A user resets a tripped outlet on a rack power unit by pressing this button with up to 100 N; there are six on a unit, 24,000 a year. It runs in a 6 mm hole in a 1.2 mm panel and has to stay guided over its 4 mm stroke outward. Measured from the panel's face in the latched position, the rod behind it has a square peg, 3.3 mm over its corners, from 7 mm behind the face to 1 mm in front, and a shoulder at 7 mm behind that takes the push. The button must not touch the panel when latched; outlet flanges begin 12.25 mm to each side of its axis, and the panel's lower edge is 7.5 mm below it.

A fingertip wants a broad face, and 12 mm fits between the flanges and above the panel's edge. The face stands 5 mm proud when latched and 9 when tripped. The skirt stops 1.5 mm off the panel, so the breaker can latch before the button could bottom.

A sleeve, 5.5 mm across, guides it in the 6 mm hole. It reaches 7 mm behind the face and still 3 mm when tripped, past the 1.2 mm panel. Its end bears on the rod's shoulder, so a push does not load the press fit. The 3 mm bore is round; the peg's corners cut into it by 0.15 mm each and hold.

It is moulded in PA6 V0, hollow under the face, with walls close to 1.3 mm so the front sinks little. A faint ring can still show where the sleeve meets the face: its root is 1.25 mm thick, and only about 0.8 mm behind a 1.3 mm face would leave no mark. A fine texture on the mould's face masks it. The gate sits on the skirt's rim, where nobody sees it.

CAD program (CadQuery, mm):

```python
"""Reset cap. z = 0 is the panel's face; the sleeve runs in the panel's hole."""

import math

import cadquery as cq

DRAFT = 0.5
CAP_D, CAP_PROUD, CAP_WALL = 12, 5, 1.3
CAP_GAP = 1.5  # the breaker latches before the cap can meet the panel
SLEEVE_D = 5.5
SLEEVE_L = 7
PEG_D = 3

cap = (
    cq.Workplane("XY", origin=(0, 0, CAP_GAP))
    .circle(CAP_D / 2)
    .extrude(CAP_PROUD - CAP_GAP, taper=1)
    .faces(">Z")
    .edges()
    .fillet(0.6)
)
cavity = (
    cq.Workplane("XY", origin=(0, 0, CAP_GAP))
    .circle(CAP_D / 2 - CAP_WALL)
    .extrude(CAP_PROUD - CAP_GAP - CAP_WALL, taper=1)
)

# the sleeve narrows towards its free end, with the peg's bore up to the cap
roof = CAP_PROUD - CAP_WALL
end_r = SLEEVE_D / 2 - (roof + SLEEVE_L) * math.tan(math.radians(DRAFT))
sleeve = (
    cq.Workplane("XZ")
    .polyline(
        [
            (PEG_D / 2, roof),
            (SLEEVE_D / 2, roof),
            (end_r, -SLEEVE_L),
            (PEG_D / 2, -SLEEVE_L),
        ]
    )
    .close()
    .revolve(360, (0, 0, 0), (0, 1, 0))
)

result = cap.cut(cavity).union(sleeve)
```
